Could you do the right aileron for a camera airplane that cruises at up to 20 m/s? It swings 20° each way.

x is measured from the airplane's centreline, the rest from the hinge axis. The wing leaves a gap from x = 543 to 892. The aileron completes the wing's section: at the hinge line the skin is 8 mm above the axis at the inner end and 3 at the outer, and about 13 below, and the trailing edge is 80 mm behind it at the inner end and 52 at the outer, 3 mm thick. Two pinned hinges at x = 650 and 787 have legs 15 long, 3.5 wide and 2 thick, and go in from above. A control horn at x = 675 has a foot 20 wide, 7 to 26 mm behind the axis, its glued face 3 below. It's screwed to a 16 x 8 mm backplate with two 4.4 mm sleeves, 9 apart and 19 behind the axis. A stalled servo twists it with 0.39 N m. 2,000 a year.

It must match the wing's skin and weigh little, so it is moulded bead foam as well. At 15 to 21 mm thick in front and 3 mm behind, it is solid: it weighs only about 7 g at 30 kg/m3, and skins and a cover would save 2 g at most.

The front is bevelled by 22° above and below, 2° more than the throw, and starts 0.6 mm behind the axis. It therefore clears the wing at full swing with a narrow gap. The length is 345 mm, which leaves 2 mm at each end.

The hinge slots open upward, so the hinges are laid in and glued. The horn's foot goes into a pocket from below, and the backplate into one from above. About 4 mm of foam remains between them. At stall the pushrod's pull would try to peel the foot off, so two 4.6 mm holes take the backplate's sleeves. Screws through them clamp the horn without crushing the foam.

CAD program (CadQuery, mm):

```python
"""Right aileron. x runs outboard from the airplane's centreline, y toward the nose, z up from the wing's chord plane.
The hinge axis lies at y = -225, z = 10."""

import math
import cadquery as cq

TRAILING = 3  # thickness of every trailing edge
WING_THICK = 0.115
WING_CAMBER = 0.035
WING = [(100, -10, -329, 1), (300, -12, -324, 1), (545, -14, -305, 1), (890, -17, -277, 1), (930, -18, -276, 0.97),
        (948, -22, -276, 0.8), (957, -31, -272, 0.62), (964, -48, -205, 0.48), (967, -64, -150, 0.4)]
GLUE = 0.1  # bond line
PLAY = 0.2  # between pieces that are taken apart
FOAM_DRAFT = 2
FAR = 60  # beyond the skin of any wing or tail surface
AILERON_X, AILERON_Y, AILERON_Z = (545, 890), -225, 10
AILERON_HINGES, AILERON_HORN = (650, 787), 675
THROW = 20
HINGE_GAP = 0.6
HINGE_LEG = 15
HINGE_W = 3.5
HINGE_T = 2
KNUCKLE_R = 2
KNUCKLE_W = 5
HORN_FOOT_Y, HORN_FOOT_W, HORN_SEAT = (-26, -7), 20, -3
HORN_SCREWS = [(4.5, -19), (-4.5, -19)]
BACKPLATE = (16, 8)
BACKPLATE_Z = 1
SLEEVE_D = 4.4


def tan(degrees):
    return math.tan(math.radians(degrees))


def about(middle, size):
    return middle - size / 2, middle + size / 2


def drafted(u, v, narrow, wide, r=0):
    """A pocket that measures u by v at the height narrow, and opens toward the height wide."""
    ends = []
    for at, g in ((narrow, 0), (wide, abs(wide - narrow) * tan(FOAM_DRAFT))):
        u0, u1, v0, v1 = min(u) - g, max(u) + g, min(v) - g, max(v) + g
        wire = cq.Wire.makePolygon([cq.Vector(u0, v0, at), cq.Vector(u1, v0, at), cq.Vector(u1, v1, at), cq.Vector(u0, v1, at)], close=True)
        ends.append(wire.fillet2D(r + g, wire.Vertices()) if r else wire)
    return cq.Workplane(obj=cq.Solid.makeLoft(ends, True))


def post(at, d, narrow, wide):
    """A cored hole of diameter d at the height narrow, with draft toward the height wide."""
    height = wide - narrow
    return cq.Workplane(obj=cq.Solid.makeCone(d / 2, d / 2 + height * tan(FOAM_DRAFT), height, cq.Vector(*at, narrow)))


def between(rows, at):
    """The row at that place, on curves that pass through the given rows and never overshoot them."""
    rates = [[(v - u) / (b[0] - a[0]) for u, v in zip(a, b)] for a, b in zip(rows, rows[1:])]
    slopes = [rates[0], *([2 * p * q / (p + q) if p * q > 0 else 0 for p, q in zip(a, b)] for a, b in zip(rates, rates[1:])), rates[-1]]
    k = next((k for k in range(len(rates)) if (at - rows[k][0]) * (at - rows[k + 1][0]) <= 0), len(rates) - 1)
    h = rows[k + 1][0] - rows[k][0]
    t = (at - rows[k][0]) / h
    return tuple((1 + 2 * t) * (1 - t) ** 2 * a + t * (1 - t) ** 2 * h * p + t * t * (3 - 2 * t) * b + t * t * (t - 1) * h * q
                 for a, b, p, q in zip(rows[k], rows[k + 1], slopes[k], slopes[k + 1]))


def resampled(rows, count):
    """Rows for a loft, crowded toward the tip, where the shape turns fastest."""
    start, end = rows[0][0], rows[-1][0]
    return [between(rows, start + (end - start) * (1 - (1 - k / (count - 1)) ** 2.5)) for k in range(count)]


def foil_point(row, thick, camber, root):
    """A point of a NACA four-digit section with a blunt trailing edge. root is the square root of the share of the chord, negative on the lower skin."""
    x, lead, trail, share = row
    s = root * root
    half = 5 * thick * (0.2969 * abs(root) - 0.126 * s - 0.3516 * s ** 2 + 0.2843 * s ** 3 - 0.1036 * s ** 4)
    line = camber * (1 - ((s - 0.4) / (0.4 if s < 0.4 else 0.6)) ** 2)
    side = math.copysign(1, root)
    return cq.Vector(x, lead + s * (trail - lead), share * (lead - trail) * (line + side * half) + side * s * TRAILING / 2)


def foil(row, thick, camber):
    """The airfoil of one row."""
    points = [foil_point(row, thick, camber, -k / 12) for k in range(-12, 13)]
    return cq.Wire.assembleEdges([cq.Edge.makeSpline(points, parameters=list(range(25))), cq.Edge.makeLine(points[-1], points[0])])


def wing_skin():
    return cq.Workplane(obj=cq.Solid.makeLoft([foil(row, WING_THICK, WING_CAMBER) for row in resampled(WING, 22)]))


def surface_nose(throw):
    """All behind a hinge line, with the bevels that let the surface swing."""
    bevel = -HINGE_GAP - FAR * tan(throw + 2)
    return [(-HINGE_GAP, 0), (bevel, FAR), (-3 * FAR, FAR), (-3 * FAR, -FAR), (bevel, -FAR)]


def hinge_slots():
    """Seats for a hinge's leg and knuckle, behind the axis and open above."""
    leg = drafted(about(0, HINGE_W + GLUE), (1, -(HINGE_LEG + 0.5)), -HINGE_T / 2, FAR / 3)
    knuckle = drafted(about(0, KNUCKLE_W + 1), about(0, 2 * KNUCKLE_R + 2), -(KNUCKLE_R + 0.5), FAR / 3)
    return [leg, knuckle]


def horn_seat():
    return drafted(about(0, HORN_FOOT_W + PLAY), (HORN_FOOT_Y[0] - PLAY, 0), HORN_SEAT, -FAR / 3)


def aileron_blank():
    behind = (
        cq.Workplane("YZ", origin=(AILERON_X[0], AILERON_Y, AILERON_Z))
        .polyline(surface_nose(THROW))
        .close()
        .extrude(AILERON_X[1] - AILERON_X[0])
    )
    return wing_skin().intersect(behind)


def aileron_top_pockets():
    backplate = drafted(about(0, BACKPLATE[0] + PLAY), about(HORN_SCREWS[0][1], BACKPLATE[1] + PLAY), BACKPLATE_Z, FAR / 3, r=3)
    sleeves = [post(at, SLEEVE_D + PLAY, HORN_SEAT, BACKPLATE_Z + 1) for at in HORN_SCREWS]
    return [
        *[pocket.translate((AILERON_HORN, AILERON_Y, AILERON_Z)) for pocket in (backplate, *sleeves)],
        *[slot.translate((x, AILERON_Y, AILERON_Z)) for x in AILERON_HINGES for slot in hinge_slots()],
    ]


def make_right_aileron():
    aileron = aileron_blank()
    for pocket in (*aileron_top_pockets(), horn_seat().translate((AILERON_HORN, AILERON_Y, AILERON_Z))):
        aileron = aileron.cut(pocket)
    return aileron


result = make_right_aileron()
```
